- Job: carry a ball nut's thrust into the slide plate of a 1,000 kg lift.
- Datum: screw axis, with "ahead" toward the slide plate; heights from the bracket's mid-height.
- Ball nut: 75 mm body, 77 mm long, entering from below; 110 mm flange under the bracket, with flats 85 mm apart, ahead and behind; eight M10 screws on a 93 mm circle, 30° apart in two groups of four, centred to left and right.
- Slide plate: back face 7 mm ahead, 39.5 mm thick, with a window 136 mm wide whose top edge is at +40. Screws M12 at ±84 across, ±22 high, and two 12 mm dowels at ±84, 0. Shims of about 2.5 mm go between.
- Rail blocks begin 104 mm to each side. The rails' pad on the column comes in to 102 mm on the far side, with its face 58 mm behind the axis, and to 19 mm on the near side, with its face 63 mm behind.
- Behind: limit switches 66 mm back, 72 mm to the far side, sensing steel within 4 mm. On the near side a ladder's screw heads reach to 45.5 mm behind the axis, between 22 and 102 mm out.
- Force: 14.4 kN up in service, 60 kN up at the drive's peak, 26 kN down at worst.
- A hundred are needed yearly.

The thrust should reach the slide plate through a face, with the screws only clamping. So the bracket has a boss 114 mm wide that enters the window and bears up under its top edge. A downward push is rarer and goes through the two dowels: 26,000 / (2 × 113) = 115 MPa of shear.

I saw it from C45 flat bar, then face, bore and step it. A block this compact needs no weld, so nothing pulls the bore. It is 196 mm wide, which leaves 6 mm to each rail block and 4 mm to the rails' pad on the far side, and 80 mm high, so the nut's 77 mm body is held over its whole length in an H7 bore.

The ears stop 2.5 mm short of the slide plate for the shims. The back lies 64 mm behind the axis, 2 mm from the switches. On the near side it is cut back to 42.5 mm, which clears the ladder's screw heads by 3 mm. The cut begins 16 mm out, so the full depth beside it passes the pad's edge by 3 mm. The dowel holes are reamed at assembly, once the nut runs true.

CAD program (build123d, mm):

```python
"""Nut bracket.

The origin lies on the screw axis at the bracket's underside, 40 below the brief's mid-height.
x is ahead, y to the far side, z up. Sizes named _X count from the column's front, 78 behind the axis.
"""

import math
from collections import namedtuple
from build123d import *

PITCH = {4: 0.7, 5: 0.8, 6: 1.0, 8: 1.25, 10: 1.5, 12: 1.75, 16: 2.0, 20: 2.5}  # ISO 261 coarse
LEAD_IN = 0.5
DOWN = (Align.CENTER, Align.CENTER, Align.MAX)
Holes = namedtuple("Holes", "kind d at depth pitch")


def reamed(d, at, depth=None):
    return Holes("ream", d, at, depth, None)


def tapped(thread, at, depth=None, pitch=None):
    return Holes("tap", thread, at, depth, pitch or PITCH[thread])


def grid(xs, ys):
    return [(x, y) for x in xs for y in ys]


def both(size, centre=0):
    return [centre - size, centre + size]


def row(count, pitch, centre=0):
    return [centre + (k - (count - 1) / 2) * pitch for k in range(count)]


def polar(radius, angle):
    return (radius * math.cos(math.radians(angle)), radius * math.sin(math.radians(angle)))


def down(x=0, y=0, z=0):
    return Location((x, y, z), (180, 0, 0))


def ahead(x=0, y=0, z=0):
    return Plane((x, y, z), x_dir=(0, 1, 0), z_dir=(1, 0, 0)).location


def on(face, points):
    return [face * Location(point) for point in points]


PAD_T = 20
RAIL_GROOVE_DEPTH = 3
RAIL_X = PAD_T - RAIL_GROOVE_DEPTH
BLOCK_HEIGHT = 70
SEAT_DEPTH = 2
SLIDE_X = RAIL_X + BLOCK_HEIGHT - SEAT_DEPTH
SCREW_X = 78
NUT_D = 75
NUT_FLATS = 85
NUT_HOLES = [polar(93 / 2, side + step) for side in (90, 270) for step in row(4, 30)]
BRACKET_WIDTH, BRACKET_DEPTH, BRACKET_HEIGHT, BRACKET_BOSS, BRACKET_X = 196, 110, 80, 114, 14
BRACKET_SCREW_Y = both(84)
BRACKET_SCREW_Z = both(22)
BRACKET_SCREWS = grid(BRACKET_SCREW_Y, BRACKET_SCREW_Z)
BRACKET_DOWELS = grid(BRACKET_SCREW_Y, [0])
BRACKET_REBATE_X, BRACKET_REBATE_Y = SCREW_X - NUT_FLATS / 2, -16  # passes the ladder's screw heads
SHIM_T = 2.5
EAR_X = SLIDE_X - SHIM_T
DOWEL_D = 12
BRACKET_NUT_HOLES, BRACKET_EAR_HOLES = [tapped(10, NUT_HOLES, 22)], [tapped(12, BRACKET_SCREWS, 24)]
BRACKET_DOWEL_HOLES = [reamed(DOWEL_D, BRACKET_DOWELS, 18)]
BRACKET_FACE = ahead(x=EAR_X - SCREW_X, z=BRACKET_HEIGHT / 2)


def bore(table, face, through):
    """Cuts a table's holes down from a face. A blind thread's core runs three pitches on."""
    for holes in table:
        with Locations(*on(face, holes.at)):
            Cylinder(holes.d / 2, holes.depth or through, align=DOWN, mode=Mode.SUBTRACT)
            if holes.depth and holes.pitch:
                Cylinder((holes.d - holes.pitch) / 2, holes.depth + 3 * holes.pitch, align=DOWN, mode=Mode.SUBTRACT)


def recess(diameter, depth, face, lead_in=LEAD_IN):
    """A round seat below a face, with its lead-in."""
    with Locations(face):
        Cylinder(diameter / 2, depth, align=DOWN, mode=Mode.SUBTRACT)
        if lead_in:
            Cone(diameter / 2, diameter / 2 + lead_in, lead_in, align=DOWN, mode=Mode.SUBTRACT)


def span(xs, ys, zs, mode=Mode.ADD):
    """A block between two values on each axis."""
    with Locations((sum(xs) / 2, sum(ys) / 2, sum(zs) / 2)):
        Box(abs(xs[1] - xs[0]), abs(ys[1] - ys[0]), abs(zs[1] - zs[0]), mode=mode)


rear, front = BRACKET_X - SCREW_X, BRACKET_X + BRACKET_DEPTH - SCREW_X
with BuildPart() as bracket:
    span((rear, EAR_X - SCREW_X), both(BRACKET_WIDTH / 2), (0, BRACKET_HEIGHT))
    span((rear, front), both(BRACKET_BOSS / 2), (0, BRACKET_HEIGHT))  # the boss bears under the slide plate's window
    span((rear, BRACKET_REBATE_X - SCREW_X), (-BRACKET_WIDTH / 2, BRACKET_REBATE_Y), (0, BRACKET_HEIGHT), Mode.SUBTRACT)
    recess(NUT_D, BRACKET_HEIGHT, down())  # H7
    bore(BRACKET_NUT_HOLES, down(), BRACKET_HEIGHT)
    bore(BRACKET_EAR_HOLES + BRACKET_DOWEL_HOLES, BRACKET_FACE, BRACKET_DEPTH)

result = bracket.part
```
